In the neutral pole of a switch disconnector there is no fuse. A permanent conductor has to join the upper and lower contacts instead, at 100 A and no more than 3.5 A/mm². There is one in each switch, so 10,000 a year.

The datum is the axis of the switch's cross shaft: y to the back, z up, x from the pole's middle. The conductor carries four contact tips, 4.5 mm in diameter, at z = ±18.5 and x = ±3. They stand on the plane y = 0 and face back. In a fault each pair is pressed forward with 45 N.

The shaft's plastic sleeve, 11.6 mm in diameter, crosses the pole on the datum axis. An insulating wall round it reaches forward to y = −10.4 and up and down to z = ±10.9. Further out, the terminals' copper begins at z = ±31.7 on the contact plane; keep 8 mm of air to it.

The pole is 28 mm wide inside. Its two moulded shells can have ribs wherever you need support.

A straight bar between the tips would run into the shaft's sleeve, so the link is a hat: two feet on the contact plane and a bridge in front of the insulating wall. The risers stand at z = 11 to 13 and the top at y = −10.5 to −12.5, just clear of that wall.

The strip is 15 × 2 mm. Its 30 mm² carry 100 A at 3.3 A/mm². Between the tips the path is about 54 mm long, so the loss is 17.2 × 10⁻⁶ × 54 / 30 × 100² = 0.31 W.

Each foot ends at z = 21.3. That gives a flat 6.7 mm long for a 4.5 mm tip, and leaves 10.4 mm of air to the terminal's copper. The space in front of each foot is open to a rib of the shell, which can back it against the 45 N.

It is a plain rectangle of copper strip, blanked, folded in four bends and silver plated, with no joint to heat up.

The model, in OpenSCAD:

```openscad
// Neutral link.
// Drawn lying down: x is the switch's x, y is the switch's z (up), and z points to the switch's front.
// The origin is at the switch's y = -10.5, on the back face of the bridge; the feet's contact plane is z = -10.5 here.

$fn = 96;

JAW_T = 2;
JAW_R = 1.6;
TAIL_W = 15;
JAW_Y = -10.5;
RISER_Z = 12;
TAIL_END = 21.3;
TAIL = [
    [RISER_Z, JAW_T / 2],
    [RISER_Z, JAW_Y + JAW_T / 2],
    [TAIL_END, JAW_Y + JAW_T / 2]
];

function reversed(points) = [for (i = [len(points) - 1 : -1 : 0]) points[i]];

function and_left(points) =
    concat([for (p = reversed(points)) [-p[0], p[1]]], points);

// A quarter turn about c, from angle a to angle b.
function arc(c, r, a, b) =
    let (n = $fn / 4)
    [for (i = [0 : n]) let (w = a + (b - a) * i / n) c + r * [cos(w), sin(w)]];

// One skin of the right half, at d above the centre line of bend radius r.
function skin(points, r, d) = concat(
    arc(points[0] + [-r, -r], r + d, 90, 0),
    arc(points[1] + [r, r], r - d, 180, 270),
    [points[2] + [0, d]]
);

// The section of a bent strip, from the centre line of its right half and inside radius.
module strip(points, t, r) {
    polygon(concat(
        and_left(skin(points, r + t / 2, t / 2)),
        reversed(and_left(skin(points, r + t / 2, -t / 2)))
    ));
}

// Stands a sketch up so that its axes are y and z.
module side() {
    rotate([90, 0, 90]) children();
}

side()
    linear_extrude(height = TAIL_W, center = true)
        strip(TAIL, JAW_T, JAW_R);
```
